A bench-mounted robot arm needs a foot that ties its column to a laboratory bench and lies flat on it. Seen from above and measured from the foot's centre, the bench has M10 threaded bushes, 15 mm deep, at the corners of a 500 mm square; the column's underside is 108 mm square, with M6 threads that start 5 mm up at the corners of an 82 mm square, and holes for 4 mm dowels at (49.5, −34) and (−49.5, 34). The foot carries a 23 kg arm with 5 kg in its hand, takes up to 267 N m of overturning and 134 N m of twist, may weigh 20 kg and fill a 700 mm square, and should be cheap at 20 a year.

The foot spreads a moment from a small column to four distant bolts, so it is a plain plate. I cut it by laser from 6 mm S235, 600 mm square: 17 kg. At 8 mm it would weigh 22.6 kg, over the limit.

The column tips about its edge, 95 mm from the far screws, so 267 N m pulls them with 2.8 kN. The bolts hold the plate 209 mm beyond these screws, so it bends with 2.8 kN × 95 × 209 / 304 = 183 N m. Averaged over its width that makes about 50 MPa. It is higher near the screws, and the plate will flex between its bolts, so stiffness needs a test.

The M6 holes are countersunk from below, which keeps the underside flat on the bench. Their heads go 3.4 mm deep and leave 2.6 mm of straight hole. The dowel holes are reamed to 3.98 mm for a press fit. The bench bolts get 11 mm holes, 50 mm in from the edges.

CAD program (CadQuery, mm):

```python
"""Base plate."""

import cadquery as cq

DOWEL_PRESS = 0.02      # off a dowel's hole, for the under-size reamer
CLEARANCE = {6: 6.6, 10: 11}
SUNK_HEAD = 2.24                                                # ISO 10642, times the thread
WAIST_DOWEL_D = 4                                               # ISO 2338
PLATE_SIDE, PLATE_T, PLATE_CORNER = 600, 6, 3
BOLT_SQUARE = 500
BOLT = 10
END_SQUARE, END_SCREW = 82, 6
END_DOWELS = ((49.5, 34), (-49.5, -34))     # seen from below

plate = (
    cq.Workplane("XY")
    .box(PLATE_SIDE, PLATE_SIDE, PLATE_T, centered=(True, True, False))
    .edges("|Z")
    .fillet(PLATE_CORNER)
)

# foot screws
plate = (
    plate.faces("<Z")
    .workplane(origin=(0, 0, 0))
    .rect(END_SQUARE, END_SQUARE, forConstruction=True)
    .vertices()
    .cskHole(CLEARANCE[END_SCREW], SUNK_HEAD * END_SCREW, 90)
)

# bench bolts
plate = (
    plate.faces(">Z")
    .workplane(origin=(0, 0, 0))
    .rect(BOLT_SQUARE, BOLT_SQUARE, forConstruction=True)
    .vertices()
    .hole(CLEARANCE[BOLT])
)

# foot dowels
plate = (
    plate.faces("<Z")
    .workplane(origin=(0, 0, 0))
    .pushPoints(END_DOWELS)
    .hole(WAIST_DOWEL_D - DOWEL_PRESS)
)

result = plate
```
